Design the trailing leg that carries a rover's rear wheel. Two are needed, left and right.

All distances run along the leg from its pivot.
- At 0: a pin with a 16 mm pilot, and four M5 screws on a 52 mm circle, one pair along the leg.
- At 158 mm: the shock's lower eye, on the inner side, its middle 21 mm from the leg's face, held by an M8 screw.
- At 520 mm: the wheel's motor tube, with a 48 mm pilot and M5 threads on a 58 mm circle, turned 45°. The motor's tail passes through the leg.

An 8 mm cable must be tied along the inner face.

The worst load is 1,200 N upward at the tyre's middle, 85 mm outside the leg, with the shock on its stop and the leg 35° below level. The shock then pushes back with 3.25 kN. Keep it light.

A flat plate serves both sides if every hole goes straight through, so one profile, cut by water jet, gives both legs. A laser would leave fine cracks in the edges of 7075, and the slots' edges carry the highest stress.

It is 15 mm thick and 42 mm wide, with 72 mm round ends for the two screw circles and 15 mm blends into them. At the shock's eye the strike bends it with 1,200 cos 35° × 0.362 m = 356 N·m, or about 81 MPa. The offsets of wheel and shock also twist it, by about 90 N·m each between pivot and eye, both the same way, and that is worse where the plate is opened up.

Four slots of 80 × 17 mm save 0.22 kg a leg and give the cable ties a bar to hold. They leave 12.5 mm above and below. I estimate 480 MPa at the slot nearest the pivot. 7075-T6 yields at 503, so the margin is thin and needs a load test; 6061 would bend.

The pivot's hole is reamed to 16 mm. The motor's is 48.4 mm, and the shock's screw has an M8 thread in the plate.

The part in OpenSCAD (millimetres):

```openscad
// Rear leg.

$fn = 96;

CLEAR_5 = 5.5;
LEG_THICK = 15;
BOSS_D = 72;
LEG_LENGTH = 520;
LEG_WIDTH = 42;
LEG_SLOTS = [94, 219, 323, 427];
LEG_SLOT = [80, 17];
SHOCK_EYE = 158;
PIN_PILOT = 16;
CAP_CIRCLE = 52;
MOTOR_TUBE_PILOT = 48;
MOTOR_TUBE_CIRCLE = 58;

FILLET_R = 15;
eps = 0.01;

module bolt_circle(count, diameter, start = 0) {
    for (k = [0 : count - 1])
        rotate([0, 0, start + 360 * k / count])
            translate([diameter / 2, 0, 0])
                children();
}

// A hole along Z, through the leg.
module hole(diameter) {
    translate([0, 0, -eps])
        cylinder(d = diameter, h = LEG_THICK + 2 * eps);
}

module slot(length, width) {
    hull()
        for (side = [-1, 1])
            translate([side * (length - width) / 2, 0])
                circle(d = width);
}

module outline() {
    difference() {
        // Fillets where the bar meets the bosses
        offset(r = -FILLET_R) offset(delta = FILLET_R)
            union() {
                translate([0, -LEG_WIDTH / 2])
                    square([LEG_LENGTH, LEG_WIDTH]);
                for (x = [0, LEG_LENGTH])
                    translate([x, 0])
                        circle(d = BOSS_D);
            }
        for (at = LEG_SLOTS)
            translate([at, 0])
                slot(LEG_SLOT[0], LEG_SLOT[1]);
    }
}

module leg_holes(axle, eye, cap_angle) {
    hole(PIN_PILOT);
    bolt_circle(4, CAP_CIRCLE, cap_angle) hole(CLEAR_5);
    translate([axle, 0, 0]) {
        hole(MOTOR_TUBE_PILOT + 0.4);
        bolt_circle(4, MOTOR_TUBE_CIRCLE, 45) hole(CLEAR_5);
    }
    translate([eye, 0, 0]) hole(8);
}

module leg() {
    difference() {
        linear_extrude(height = LEG_THICK) outline();
        leg_holes(LEG_LENGTH, SHOCK_EYE, 0);
    }
}

leg();
```
